- A trim ring that fills a groove round a robot's forearm, next to its joint with the elbow.
- Groove: 142 mm across at the bottom, 41 mm long, open toward the joint. The forearm's skin beside it is 143 mm across, and the band should look nearly flush with it.
- Datum is the forearm's end face. The elbow's end stands 1 mm away from it and turns against it, so the band must not stick out there.
- It goes on last, with the arm already assembled, and can be replaced without taking the joint apart.
- No load beyond a passing hand. Cleanroom air, wiped down often.
- 50 a year, in the arm's silver colour.

A closed ring would have to go on before the joint is assembled, so this one is open. A slit of 1 degree, about 1.25 mm wide, lets it spring apart and close round the forearm, where it is glued.

That asks for a material that bends without cracking. In PA12 at 1 mm thick, even opening the ring out flat strains the surface by only 0.5 / 71.5 = 0.7%. Sintering from powder makes the round shape directly, with no mould for 50 rings, and silver paint matches the arm.

The inside is 142.1 mm across, which leaves 0.05 mm for glue. The outside comes to 144.1, so it stands about 0.5 mm proud of the skin. The band is 40.4 mm long and sits 0.3 mm back from each end of the groove, clear of the turning elbow.

CAD program (CadQuery, mm):

```python
"""Forearm band."""

import cadquery as cq

GLUE_PLAY = 0.05
BAND_T = 1
J4_BAND = 41
FOREARM_ROWS = [(72, 0, -72, 0, 72), (72, 40, -72, 40, 72), (68, 130, -68, 130, 68), (63, 270, -63, 280, 63), (60, 370, -59, 400, 60), (57, 425, -57, 490, 58), (56, 450, -56, 560, 55), (76, 450, 20, 560, 55), (94, 450, 94, 560, 55)]


def band(rim, length):
    """An open trim ring at a link's end."""
    # rim and length: diameter and length of the recess for a trim band
    return (
        cq.Workplane("XZ")
        .moveTo(rim / 2 + GLUE_PLAY, 0.3)
        .rect(BAND_T, length - 0.6, centered=False)
        .revolve(359, (0, 0, 0), (0, 1, 0))
    )


def make_forearm_band():
    return band(2 * (FOREARM_ROWS[0][4] - BAND_T), J4_BAND)


result = make_forearm_band()
```
